Two people carry a 44 kg vehicle winch by a loop at each end, and this part is the loop that the hand closes round; 6,000 are needed a year. It joins two parallel steel tongues, each 26.6 mm wide, 10 mm thick and 34 mm long, which stand 172 mm apart between centres and rise from flat shoulders of the same thickness, 32 mm wide. The grip should stand at least 140 mm above those shoulders with room for a gloved hand, bear 440 N along the tongues in case one person lifts the whole weight, and live outdoors in rain and mud.

A round tube is comfortable to hold and can slip over the tongues. I take 32 x 1.5 mm in S235: its 29 mm bore passes a tongue's 28.4 mm diagonal, and its end can be welded to the shoulder. The tongue fills only 10 mm of the bore's height, so water drains past it.

The loop is one piece with two bends of 60 mm centreline radius. That is under twice the diameter on a thin wall, so it is bent over a mandrel. One radius means one set of bending tools, and straights of 108 mm on the legs and 52 mm at the grip give the clamp something to hold. The opening is 140 mm wide, and the grip's centre stands 168 mm above the shoulders.

Taken as a simple beam, the grip sees 440 x 172 / 4 = 18.9 N m, or 18 MPa. Powder coating follows the welding.

CAD program (FreeCAD, mm):

```python
"""Handle tube, lying on its side: x = 0 is the top of the shoulders, and x runs up along the tongues."""

import math

import FreeCAD as App
import Part
from FreeCAD import Vector

TUBE_D = 32
TUBE_WALL = 1.5
TUBE_R = 60
TUBE_LEG = 108
LEG_Y = 86

# Its ends stay open beside the tongues, and drain
top = TUBE_LEG + TUBE_R
bend_y = LEG_Y - TUBE_R
mid = TUBE_R * math.sqrt(0.5)

start = Vector(0, -LEG_Y, 0)
p1 = Vector(TUBE_LEG, -LEG_Y, 0)
p2 = Vector(top, -bend_y, 0)
p3 = Vector(top, bend_y, 0)
p4 = Vector(TUBE_LEG, LEG_Y, 0)
end = Vector(0, LEG_Y, 0)

path = Part.Wire([
    Part.LineSegment(start, p1).toShape(),
    Part.Arc(p1, Vector(TUBE_LEG + mid, -bend_y - mid, 0), p2).toShape(),
    Part.LineSegment(p2, p3).toShape(),
    Part.Arc(p3, Vector(TUBE_LEG + mid, bend_y + mid, 0), p4).toShape(),
    Part.LineSegment(p4, end).toShape(),
])


def sweep_circle(radius):
    profile = Part.Wire([Part.makeCircle(radius, start, Vector(1, 0, 0))])
    return path.makePipeShell([profile], True, False)


tube = sweep_circle(TUBE_D / 2).cut(sweep_circle(TUBE_D / 2 - TUBE_WALL))

result = tube
Part.show(result)
```
